Design the front wall of a feeder that slides forward onto a placement machine's table. It sets where the feeder's front sits.

- Datum: x rearward from the table's upright plate, z up from the table, y from the centre line.
- The plate has two 8 H7 holes at z 55 and 105, y 0. Bought pins fit them; their stems are 6 mm, 9 long, under an 8 mm shoulder. Worn pins must come out again.
- A 12 mm table rail is centred at x 13, z 20.
- The bottom bar's top is at z 20 and its front end at x 24.5, with clearance holes for M5 at x 31, y ±10.
- Side covers lie 38 apart, with M3 screws at x 6, z 115 and x 16, z 34.
- The top cover's underside is at z 119.5, behind x 22.5, with M3 screws at x 31, y ±10.
- The spring drive begins at x 67.
- Loads: 155 N sideways on the upper pin, 21 N upward against the rail.
- Indoors, dry. 300 a year.

The pins and the rail must agree with the table, so their positions relative to each other matter most. I mill the wall from 6061-T6 bar and cut the jaw and both pin holes in one set-up. It is then anodised.

The jaw is 12.6 mm high for the 12 mm rail. Its 0.3 mm above and below leaves the exact locating to the pins. Under it stands a lip 7.7 mm thick, ample for 21 N.

Each pin hole is 5.98 mm for the first 10 mm, which grips the 9 mm stem while the shoulder seats on the front face. It goes on at 5.8 mm right through, so a punch from behind drives the pin out. At 155 N the stem bears on the aluminium with 155 / (6 × 9) = 3 MPa on average; the overhang raises this several times at the hole's mouth, still far below yield.

Above the bottom bar the wall reaches back to x 38. That gives the foot 13.5 mm on the bar and room for M5 threads 10 mm deep. The top steps down to z 119.5 behind x 22 to seat the top cover.

The part in CadQuery (millimetres):

```python
"""Front wall."""

import cadquery as cq

INSIDE = 38
POST_L = 22
POST_H = 140
BAY_H = 121
BROW_H = 41
NOSE_X = 8
NOSE_R = 3
CHIN_H = 6
JAW_X, JAW_H, JAW_D, JAW_PLAY = 13, 20, 12, 0.6  # takes the front rail of the feeder table
WALL_SPOTS = [(6, 115), (16, 34)]
WALL_T, BAR_T, BAR_X, WALL_SCREW_X, WALL_SCREW_Y = 38, 20, 24, 31, 10
TOP_T = 1.5
LOCATOR_HEIGHTS = (105, 55)
STEM_L = 9
STEM_DRILL = 5.8
STEM_SEAT = 5.98
SHORT_M3 = (3, 7)
TAP_M5 = (5, 10)
PITCH = {3: 0.5, 4: 0.7, 5: 0.8, 12: 1}
SIDES = (-1, 1)

WALL_SIDE_HOLES = [
    (cq.Workplane("XZ", origin=(0, -INSIDE / 2, 0)), WALL_SPOTS),
    (cq.Workplane("ZX", origin=(0, INSIDE / 2, 0)), [(h, x) for x, h in WALL_SPOTS]),
]
WALL_FOOT_HOLES = (cq.Workplane("YX", origin=(WALL_SCREW_X, 0, BAR_T)), [(s * WALL_SCREW_Y, 0) for s in SIDES])
WALL_TOP_HOLES = (cq.Workplane("XY", origin=(WALL_SCREW_X, 0, BAY_H - TOP_T)), [(0, s * WALL_SCREW_Y) for s in SIDES])
WALL_PIN_HOLES = (cq.Workplane("ZY"), [(h, 0) for h in LOCATOR_HEIGHTS])


def tap(part, holes, d, depth):
    """Blind threads, drilled three pitches deeper."""
    plane, points = holes
    return (
        part.copyWorkplane(plane)
        .pushPoints(points)
        .cboreHole(d - PITCH[d], d, depth, depth + 3 * PITCH[d])
    )


jaw = (
    cq.Workplane("XY", origin=(0, 0, JAW_H))
    .box(2 * JAW_X + JAW_D, INSIDE, JAW_D + JAW_PLAY)
    .edges("|Y")
    .fillet(JAW_D / 2)
)

wall = (
    cq.Workplane("XZ")
    .polyline([(WALL_T, BAR_T), (WALL_T, BAY_H - TOP_T), (POST_L, BAY_H - TOP_T), (POST_L, POST_H), (0, POST_H),
               (0, BROW_H), (NOSE_X, BROW_H), (NOSE_X, CHIN_H), (BAR_X, CHIN_H), (BAR_X, BAR_T)])
    .close()
    .extrude(INSIDE / 2, both=True)
    .edges(cq.selectors.NearestToPointSelector((NOSE_X, 0, CHIN_H)))
    .fillet(NOSE_R)
    .cut(jaw)
)

for holes in WALL_SIDE_HOLES + [WALL_TOP_HOLES]:
    wall = tap(wall, holes, *SHORT_M3)
wall = tap(wall, WALL_FOOT_HOLES, *TAP_M5)

pin_plane, pin_points = WALL_PIN_HOLES
wall = (
    wall.copyWorkplane(pin_plane)
    .pushPoints(pin_points)
    .cboreHole(STEM_DRILL, STEM_SEAT, STEM_L + 1)  # open behind, for a punch
)

result = wall
```
